Four of these carry a lidar mast through the plastic skin of a patrol robot, so 240 are made a year. Measured up from the deck plate inside, which is 6 mm thick with a 6.6 mm hole at each, the mast's 8 mm base plate, countersunk for M6, begins at 57.5 mm. In between, the skin's underside lies at about 50 mm; it is 4.45 mm thick, has an 18 mm hole there, and must rest on the part through a 3 mm rubber ring with a 16 mm bore and 28 mm outside. The four stand 68 mm apart along the robot and 90 across. A hand may push the lidar's top, 549 mm above the deck plate, with 100 N. Rain reaches the upper end.

Two plates to join and a skin to hold up make this a stepped round post, turned from 6061-T6 bar and anodised against the rain.

The length is the 57.5 mm between the plates. The body is 24 mm in diameter up to 47.2 mm, where its shoulder carries the rubber ring, and the ring carries the skin. Above it a 16 mm neck passes the 18 mm hole with 1 mm all round, so the mast's load goes to the deck and not into the plastic.

Both ends have M6 threads, 15 mm deep, for a screw through each plate. The push makes 100 N x 0.549 m = 55 N m. Over the shorter spacing of 68 mm, two pillars pull with 404 N each, which is 20 MPa in an M6 screw. The ends have 0.5 mm chamfers, so that they seat flat.

The part in build123d (millimetres):

```python
"""Mast pillar."""

from collections import namedtuple
from build123d import *

MAST_FOOT = 553
MAST_PLATE_T = 8
TUBE = 25
LOW_Z = 100.5
MID_Z = 312.5
HIGH_Z = 467.5
NUT_HEAD = 1.5
TOP_PLATE_T = 6
PILLAR_D = 24
PILLAR_NECK = 16
ROD_TAP = 15
CLEAR = {3: 3.4, 4: 4.5, 5: 5.5, 6: 6.6, 8: 9}
PITCH = {3: 0.5, 4: 0.7, 5: 0.8, 6: 1, 8: 1.25, 12: 1.75}
LEAD_IN = 0.4


def facing(point, direction, across=None):
    """A place at the point, its z along the direction."""
    return Plane(point, x_dir=across, z_dir=direction).location


Bore = namedtuple("Bore", "at along d kind deep")  # kind: cut, drill, ream, seat (reamed, with a lead-in), tap, or sink (countersunk for a screw of size d)


def bore(holes):
    """Cuts the holes into the part being built. Blind ones end in the drill's point, and tapped ones are drilled deeper than the thread."""
    cutters = []
    for h in holes:
        r, deep = (CLEAR[h.d] if h.kind == "sink" else h.d) / 2, h.deep or 40
        side = [(1.12 * h.d + 1, -1), (r, 1.12 * h.d - r)] if h.kind == "sink" else [(r + LEAD_IN + 1, -1), (r, LEAD_IN)] if h.kind == "seat" else [(r, -1)]
        core = (h.d - PITCH[h.d]) / 2 if h.kind == "tap" else r
        foot = [(core, deep), (core, deep + 3 * PITCH[h.d])] if h.kind == "tap" else []
        profile = [(0, -1), *side, (r, deep), *foot, (0, (foot[-1][1] if foot else deep) + 0.6 * core)]
        cutter = Solid.revolve(Face(Wire.make_polygon([(x, 0, z) for x, z in profile])), 360, Axis.Z)
        cutters.append(cutter.moved(facing(h.at, h.along)))
    if cutters:
        add(cutters, mode=Mode.SUBTRACT)


def turned(*profile):
    """Revolves (diameter, z) corners about z."""
    with BuildPart() as part:
        with BuildSketch(Plane.XZ):
            Polygon(*[(d / 2, z) for d, z in profile], align=None)
        revolve(axis=Axis.Z)
    return part.part


LOW_TOP, MID_TOP, HIGH_TOP = (z + TUBE / 2 for z in (LOW_Z, MID_Z, HIGH_Z))
FLOOR_Z, TRAY_Z, TOP_PLATE_Z = (z + NUT_HEAD for z in (LOW_TOP, MID_TOP, HIGH_TOP))  # the plates lie on rivet nuts


def rod_taps(long):
    return [Bore((0, 0, 0), (0, 0, 1), 6, "tap", ROD_TAP), Bore((0, 0, long), (0, 0, -1), 6, "tap", ROD_TAP)]


def pillar(long, neck):
    with BuildPart() as part:
        add(turned((0, 0), (PILLAR_D - 1, 0), (PILLAR_D, 0.5), (PILLAR_D, long - neck), (PILLAR_NECK, long - neck), (PILLAR_NECK, long - 0.5), (PILLAR_NECK - 1, long), (0, long)))
        bore(rod_taps(long))
    return part.part


TOP_PLATE_TOP = TOP_PLATE_Z + TOP_PLATE_T
MAST_PILLAR = (MAST_FOOT - MAST_PLATE_T - TOP_PLATE_TOP, 10.3)

result = pillar(*MAST_PILLAR)
```
